A housing for two upright drive carriers, side by side. Each server has eight housings, so 12,000 are needed a year.

- Datum: the inner partition's face, mid-height, and the circuit board's front face behind the drives.
- The chassis side wall is 46.3 mm from the partition. Housings stack at 76.7 mm.
- Carriers: 16 mm wide, 73.9 mm high, centred 14.15 and 31.85 mm from the partition. They slide in from the front by hand.
- Each has a sprung catch on top, 8.5 mm wide, 1.3 mm proud. Its square face stands 127 mm in front of the board, and it is 4.5 mm long.
- The board has 3.2 mm holes 23 mm from the partition, 31 mm above and below the middle.
- For 3 mm rivets, the partition has a 3.1 mm hole at mid-height, 125.5 mm in front of the board. The side wall has two, 92 mm in front of the board, 30 mm above and below the middle.
- Plugging in a drive pushes the board back with up to 50 N.
- Half the housings serve the machine's other side, where the layout is mirrored but catches stay on top.

Twelve thousand a year of one shape pays for a small progressive die, so everything is pierced, lanced and bent from one strip of 1.21 mm galvanised steel.

The section is a C: a web on the partition, two decks, and 13.6 mm lips riveted to the side wall. The decks stand 74.3 mm apart inside, about 0.2 mm clear of a carrier at top and bottom.

Tabs lanced from both decks, in two rows, stand 2.4 mm inward and guide the carriers. At 17.7 mm pitch they leave 16.5 mm between them, about 0.25 mm a side.

The catches spring into 10 x 5.6 mm windows. Both decks have them, so the sleeve turned over serves the other side and one die makes both.

At the rear, a 14 mm wide tab from each deck holds the board with an M3 screw in a drawn collar. Half of 50 N at 6.7 mm from the deck gives 25 x 6.7 / 3.4 = 49 MPa at the bend. The drives plug in up to 13 mm beside the screws, so the tabs also twist: to be tested.

CAD program (FreeCAD, mm):

```python
"""Drive sleeve. Two upright bays, about their middle height, with guides, latch windows and backplane tabs.

x starts at the chassis's middle, with the partition's face at 170; y runs back from the rack's face, with the board's front face at 167.
"""

import math

import FreeCAD as App
import Part
from FreeCAD import Vector

T = 1.21
H, BEND = T / 2, 2 * T  # to the middle of the sheet; from an outer face to the start of its bend
RIVET_HOLE = 3.1
M3 = 3
COLLAR_H = 1
SIDES = (-1, 1)
WALL = 217.5
INNER = WALL - T
CHEEK_X = 170
CHEEK_RIVET_Y = 41.5
BARB_Y = 40
BAY_X, BAY_PITCH, TIER, SLEEVE_Y, BACKPLANE_Y = 193, 17.7, 76.7, 35.5, 167
LIP_RIVET = (75, 30)
TAB_SCREW = 31
LANCE_WIDTH, LANCE_LENGTH = 14, 3

X, Y, Z = Vector(1, 0, 0), Vector(0, 1, 0), Vector(0, 0, 1)

lip, deck = INNER - H, TIER / 2 - H
width = INNER - CHEEK_X
depth = BACKPLANE_Y - BEND - SLEEVE_Y


def rounded_box(length, breadth, height, corner, radius):
    """Box with its edges along y rounded."""
    box = Part.makeBox(length, breadth, height, corner)
    edges = [e for e in box.Edges if abs(e.tangentAt(e.FirstParameter).y) > 0.9]
    return box.makeFillet(radius, edges)


# Folded sleeve, open between its lips
part = rounded_box(width, depth, TIER, Vector(CHEEK_X, SLEEVE_Y, -TIER / 2), BEND)
hollow = rounded_box(
    width - 2 * T,
    depth + 2,
    TIER - 2 * T,
    Vector(CHEEK_X + T, SLEEVE_Y - 1, T - TIER / 2),
    T,
)
mouth = Part.makeBox(2 * T, depth + 2, 2 * (deck - 13), Vector(lip - T, SLEEVE_Y - 1, 13 - deck))
part = part.cut(hollow).cut(mouth)

# Lance windows, through both decks
roots = [(BAY_X + k * BAY_PITCH, y, -1 if k > 0 else 1) for k in (-1, 0, 1) for y in (57, 140)]
part = part.cut(
    [
        Part.makeBox(
            LANCE_LENGTH,
            LANCE_WIDTH,
            2 * TIER,
            Vector(x + (way - 1) * LANCE_LENGTH / 2, y - LANCE_WIDTH / 2, -TIER),
        )
        for x, y, way in roots
    ]
)

# Tabs turned up square
lance_h = T + LANCE_LENGTH - H
lances = [
    Part.makeBox(T, LANCE_WIDTH, lance_h, Vector(x - H, y - LANCE_WIDTH / 2, TIER / 2 - lance_h))
    for x, y, way in roots
]
part = part.fuse(lances + [lance.mirror(Vector(), Z) for lance in lances])

# Backplane tabs, bent at an inside radius of one thickness
top = TIER / 2
tab_x = BAY_X - 7
bend_y, bend_z = BACKPLANE_Y - BEND, top - BEND
outer_mid, inner_mid = BEND * math.sqrt(0.5), (BEND - T) * math.sqrt(0.5)
p1 = Vector(tab_x, BACKPLANE_Y - 6, top)
p2 = Vector(tab_x, bend_y, top)
p3 = Vector(tab_x, BACKPLANE_Y, bend_z)
p4 = Vector(tab_x, BACKPLANE_Y, TAB_SCREW - 4.5)
p5 = Vector(tab_x, BACKPLANE_Y - T, TAB_SCREW - 4.5)
p6 = Vector(tab_x, BACKPLANE_Y - T, bend_z)
p7 = Vector(tab_x, bend_y, top - T)
p8 = Vector(tab_x, BACKPLANE_Y - 6, top - T)
profile = [
    Part.LineSegment(p1, p2),
    Part.Arc(p2, Vector(tab_x, bend_y + outer_mid, bend_z + outer_mid), p3),
    Part.LineSegment(p3, p4),
    Part.LineSegment(p4, p5),
    Part.LineSegment(p5, p6),
    Part.Arc(p6, Vector(tab_x, bend_y + inner_mid, bend_z + inner_mid), p7),
    Part.LineSegment(p7, p8),
    Part.LineSegment(p8, p1),
]
tab = Part.Face(Part.Wire([piece.toShape() for piece in profile])).extrude(X * 14)
part = part.fuse([tab, tab.mirror(Vector(), Z)])

# Drawn collars, tapped M3
screws = [(BAY_X, s * TAB_SCREW) for s in SIDES]
part = part.fuse(
    [Part.makeCylinder((M3 + T) / 2, COLLAR_H, Vector(x, BACKPLANE_Y - T, z), -Y) for x, z in screws]
)
part = part.cut(
    [Part.makeCylinder(M3 / 2, T + COLLAR_H, Vector(x, BACKPLANE_Y, z), -Y) for x, z in screws]
)

# Latch windows
part = part.cut(
    [
        Part.makeBox(
            10,
            5.6,
            2 * TIER,
            Vector(BAY_X + s * BAY_PITCH / 2 - 5, BARB_Y + 2.2 - 2.8, -TIER),
        )
        for s in SIDES
    ]
)

# Rivet holes in the web and the lips
part = part.cut(Part.makeCylinder(RIVET_HOLE / 2, T, Vector(CHEEK_X, CHEEK_RIVET_Y, 0), X))
part = part.cut(
    [
        Part.makeCylinder(RIVET_HOLE / 2, T, Vector(INNER, LIP_RIVET[0], s * LIP_RIVET[1]), -X)
        for s in SIDES
    ]
)

result = part.removeSplitter()
Part.show(result)
```
